In a pneumatic gripper a hardened steel wedge spreads the two jaws' tails. Each tail needs a roller so that the wedge doesn't scrape.

All sizes are from the roller's axis. It runs on a bought K 4 x 7 x 7 needle cage: the needles roll on a 4 mm axle, reach 7 mm across and take up 6.8 mm of width. The cage has no outer race of its own. The roller sits in a fork 7.3 mm wide, whose floor is 5.5 mm from the axis. The fork's end is rounded to a 4 mm radius, and the roller must stand proud of it to meet the wedge.

Load is up to 300 N, when one jaw meets the work first. The wedge's flat flank narrows to 5.9 mm at full stroke. Expect 3 million cycles, greased, near an open mould. That makes 1,600 rollers a year.

The needles run straight on the roller's bore, so the roller is itself a bearing race. I choose 100Cr6, turned from bar, hardened, then ground on the tread and in the bore.

The outside must lie between the fork's 8 mm end and the 11 mm that its floor allows. At 10 mm the roller stands 1 mm proud, clears the floor by 0.5 mm and keeps a wall of about 1.5 mm round the 7.02 mm bore.

The line pressure on the narrowest part of the flank is at most √(300 x 115,000 / (π x 5.9 x 5)) ≈ 610 MPa, which is moderate for hardened bearing steel.

It is 7 mm wide, which covers the whole cage and leaves 0.3 mm of side play in the fork. Chamfers of 0.3 mm on all four edges lead the cage in and keep a sharp edge off the wedge.

The part in CadQuery (millimetres):

```python
"""Roller."""

import cadquery as cq

ROLLER_D, ROLLER_WIDTH, ROLLER_BORE, ROLLER_CHAMFER = 10, 7, 7.02, 0.3

result = (
    cq.Workplane("XY")
    .circle(ROLLER_D / 2)
    .circle(ROLLER_BORE / 2)
    .extrude(ROLLER_WIDTH / 2, both=True)
    .edges("%CIRCLE")
    .chamfer(ROLLER_CHAMFER)
)
```
